The moving contact of a hand mixer's speed switch sits on the end of a 7 mm plastic axle, on two 1.8 mm studs 5 mm apart, and swings through 102 degrees. Facing it are five domed contacts, 3.2 mm wide, on a 13.5 mm radius and 34 degrees apart; their tips reach 0.3 mm past the axle's end face, toward the lever, and their rims lie 0.6 mm lower than the tips. At each setting it must bridge two neighbours and carry 1.3 A at 230 V. The line through the studs then points midway between those two. Axle and contacts have 0.43 mm of end play between them, and the part must still ride on to every dome without catching; 300,000 a year.

Pressing on two contacts through 0.43 mm of end play asks for a spring, so the wiper is a leaf of 0.3 mm phosphor bronze. It is stamped, bent and silver plated.

Two fingers, 34 degrees apart, reach from an 8.8 mm hub to the contacts' radius. They taper from about 3 mm at the hub to 1.2 mm, which spreads the bending along them. The domes push them back 0.6 mm. With a mean width of 2.2 mm and 10 mm free length, that gives roughly 1 N each: 3 x 110,000 x 0.005 x 0.6 / 1,000.

Each finger ends in a shoe 2.6 mm long, with a wing on both sides turned away from the contacts at 30 degrees. The wings are 1.4 mm long and rise about 0.8 mm, more than the end play, so they lead the shoe on to the next dome from either direction. Their bends have a 0.6 mm radius, twice the thickness. Two 1.9 mm holes fit the studs.

The part in OpenSCAD (millimetres):

```openscad
// Wiper.

$fn = 96;

PLAY = 0.1;
STEP = 34;
CONTACT_R = 13.5;
WIPER_T = 0.3;
WIPER_HUB = 4.4;
FINGER_W = [4, 1.2];
SHOE_L = 2.6;
WING = 1.4;
WING_BEND = 0.6;
WING_SLOPE = 30;
STUD_X = 2.5;
STUD_D = 1.8;

FINGERS = [180 - STEP / 2, 180 + STEP / 2];

root = FINGER_W[0] / 2;
neck = FINGER_W[1] / 2;
bend_steps = 8;
eps = 0.01;

// Point at angle a along the bend of the face that lies at height z
function bend(z, a) =
    let (bend_r = WING_BEND + z)
    [neck + bend_r * sin(a), z + bend_r * (cos(a) - 1)];

// A tapered finger along +X, its neck running on into the shoe
module finger() {
    neck_x = CONTACT_R - SHOE_L / 2 - 0.5;
    linear_extrude(WIPER_T)
        polygon([
            [0, root], [neck_x, neck], [CONTACT_R, neck],
            [CONTACT_R, -neck], [neck_x, -neck], [0, -root]
        ]);
    shoe();
}

// Half of its shoe, with one wing; the other half is its mirror image
module half_shoe() {
    wing = WING * [cos(WING_SLOPE), -sin(WING_SLOPE)];
    polygon([
        [0, 0],
        [0, WIPER_T],
        for (i = [0 : bend_steps]) bend(WIPER_T, WING_SLOPE * i / bend_steps),
        bend(WIPER_T, WING_SLOPE) + wing,
        bend(0, WING_SLOPE) + wing,
        for (i = [bend_steps : -1 : 0]) bend(0, WING_SLOPE * i / bend_steps)
    ]);
}

module shoe() {
    translate([CONTACT_R - SHOE_L / 2, 0, 0])
        rotate([90, 0, 90])
            linear_extrude(SHOE_L)
                union() {
                    half_shoe();
                    mirror([1, 0]) half_shoe();
                }
}

module studs() {
    for (x = [-STUD_X, STUD_X])
        translate([x, 0, -eps])
            cylinder(d = STUD_D + PLAY, h = WIPER_T + 2 * eps);
}

// A leaf spring, drawn as it lies when free: the contacts, on its +Z side,
// press its shoes back. Their wings, turned down toward -Z, ride on to the domes
module wiper() {
    difference() {
        union() {
            cylinder(r = WIPER_HUB, h = WIPER_T);
            for (a = FINGERS)
                rotate(a) finger();
        }
        studs();
    }
}

wiper();
```
